A toy quadcopter's rotor needs an axle that turns in two oiled bronze bushes and holds the rotor down against its own lift. Datum: underside of the lower bush, z = 0, up positive.

- Bushes: bore 1.5, outside 3, at z 0 to 2 and 5.9 to 7.9.
- A plastic gear is pressed on from above after the shaft has come up through the bushes from below. The gear's hub starts at z 8.15, and the press must stop there by itself. Its bore is 1.51 up to a step at z 8.85, then 1.25 up to a floor at z 11.7. The propeller is screwed to the gear, with the screw's tip at z 13.0.
- The gear drives the propeller directly, so no drive torque passes through the shaft.
- Loads: lift 0.27 N upward; 1.3 N sideways at z 9.25 when the rotor is blocked.
- 13,500 rpm, indoors.
- 800,000 a year.

At 800,000 a year a pin with a head is headed from wire, not turned. Stainless 304 needs no plating, which would upset the fit, and the running length is ground to 1.47 mm for 0.03 mm of play in the bushes.

The head, 2.6 mm across and 0.6 thick, carries the lift against the lower bush. On a ring of about 3.5 mm² the pressure is 0.27 / 3.5 = 0.08 MPa, light for oiled bronze at this speed.

The upper end is stepped down to 1.3 mm and knurled to 1.36 mm, so the gear's seat passes both bushes without scraping them. The knurl helps the press to hold the gear against the lift as the plastic creeps. A plain seat would have only 0.05 mm of interference in the gear's 1.25 mm bore; over the knurl's twelve straight ridges it is 0.11 mm. The ridges end 0.3 mm short of the shoulder and of the lead-in, so the gear starts straight and the step stays clear. The shoulder at z 8.85 is only 0.085 mm wide, so the shaft's end helps it to stop the gear: it meets the floor of the gear's bore as the step meets the shoulder, and that sets the end play. The shaft ends at z 11.7 with a 0.3 mm lead-in, 1.3 mm short of the propeller screw.

Bending is slight: 1.3 N x 1.35 mm at the upper bush gives under 6 MPa.

CAD program (build123d, mm):

```python
"""Rotor shaft. The brief's datum, the underside of the lower bush, lies at z = 21.8 here (Z_TOWER_FOOT); Z_TOWER_TOP is the top of the upper bush."""

from build123d import *

LEAD_IN = 0.3
Z_TOWER_FOOT = 21.8
Z_TOWER_TOP = 29.7
SHAFT_D, SHAFT_HEAD_D, SHAFT_HEAD_H, Z_SHAFT_TOP, END_PLAY = 1.47, 2.6, 0.6, 33.5, 0.25
GEAR_SEAT_D = 1.3  # 1.36 over its knurl, so it passes through the bushes untouched
KNURL_RISE, KNURL_RIDGES = 0.06, 12  # on the diameter
Z_GEAR_HUB = Z_TOWER_TOP + END_PLAY
Z_SHOULDER = Z_GEAR_HUB + 0.7


def shaft_profile():
    """Headed pin: the head bears the lift against the lower bush, and the gear sits on the stepped end"""
    r, seat_r, head_r, foot = SHAFT_D / 2, GEAR_SEAT_D / 2, SHAFT_HEAD_D / 2, Z_TOWER_FOOT - SHAFT_HEAD_H
    return [(0, foot), (head_r - 0.2, foot), (head_r, foot + 0.2), (head_r, Z_TOWER_FOOT), (r, Z_TOWER_FOOT), (r, Z_SHOULDER),
            (seat_r, Z_SHOULDER), (seat_r, Z_SHAFT_TOP - LEAD_IN), (seat_r - 0.1, Z_SHAFT_TOP), (0, Z_SHAFT_TOP)]


with BuildPart() as shaft:
    with BuildSketch(Plane.XZ):
        Polygon(*shaft_profile(), align=None)
    revolve(axis=Axis.Z)
    # a straight knurl on the gear's seat, clear of the shoulder and the lead-in
    with BuildSketch(Plane.XY.offset(Z_SHOULDER + LEAD_IN)):
        with PolarLocations((GEAR_SEAT_D - KNURL_RISE) / 2, KNURL_RIDGES):
            RegularPolygon(KNURL_RISE, 4)
    extrude(amount=Z_SHAFT_TOP - Z_SHOULDER - 3 * LEAD_IN)

result = shaft.part
```
